A gripper's finger hangs on the end of a crank, which must turn freely on it while the M3 screw through both is tight. The finger is a stack of plates with a 3.1 mm hole. Measured from its front face, the crank's back runs 2.9 mm further forward, and the crank is 2.5 mm thick with a 4.5 mm hole. The screw's head, 5.6 mm across, comes from the front. The part fills the space between finger and screw head and carries the crank, which presses on it with up to 115 N over a slow quarter turn. Two go into each gripper, so 3,000 a year.

If the screw clamped the crank itself, the joint would either bind or work loose. A stepped sleeve takes the clamping instead, and the crank runs on its smaller step.

The shoulder is 6 mm across and 2.9 mm long, which sets the crank's distance from the finger. The journal is 4.45 mm across, 0.05 mm under the crank's hole, so the finger has little shake. It is 2.7 mm long, 0.2 mm more than the crank's thickness; that is the end play left when the screw is tight. The bore is 3.1 mm, like the finger's hole.

At 115 N the journal's pressure is 115 / (4.45 x 2.5) = 10 MPa, which brass bears at this slow swing. I turn it from C360 bar, with a 0.2 mm chamfer to lead it into the crank, then tumble and nickel-plate it.

The part in OpenSCAD (millimetres):

```openscad
// Crank spacer.

$fn = 96;

SHEET = 2;  // thickness of each finger plate, and of the gripper's palm plate
FLANGE_T = 2.5;
SERVO_UP = 11.4;
COLLAR_H = 1.5;
SPLINE_H = 3.5;
BLACK_HORN_WEB = 3;
HORN_FACE = SERVO_UP + COLLAR_H + SPLINE_H + BLACK_HORN_WEB;  // face of the gripper servo's horn, above the underside of the servo's mounting flange
CRANK_T = 2.5;
GRIP_POST_H = 10;
GRIP_FLANGE_Y = SHEET / 2 + GRIP_POST_H + FLANGE_T;
CRANK_Y = HORN_FACE - GRIP_FLANGE_Y;  // the crank's back, in front of the middle of the finger's thickness
FINGER_LAYERS = 3;
FINGER_HALF = FINGER_LAYERS * SHEET / 2;
PIN_HOLE = 3.1;  // bore for the M3 screw
END_PLAY = 0.2;  // the crank's end play, set by the journal's length
SPACER_D = 6;
CRANK_PIN_D = 4.5;
JOURNAL_PLAY = 0.05;
CRANK_SPACER_H = CRANK_Y - FINGER_HALF;
SLEEVE_CHAMFER = 0.2;

module sleeve() {
    bore_r = PIN_HOLE / 2;
    spacer_r = SPACER_D / 2;
    journal_r = (CRANK_PIN_D - JOURNAL_PLAY) / 2;
    top = CRANK_SPACER_H + CRANK_T + END_PLAY;

    rotate_extrude()
        polygon([
            [bore_r, 0],
            [spacer_r, 0],
            [spacer_r, CRANK_SPACER_H],
            [journal_r, CRANK_SPACER_H],
            [journal_r, top - SLEEVE_CHAMFER],
            [journal_r - SLEEVE_CHAMFER, top],
            [bore_r, top]
        ]);
}

sleeve();
```
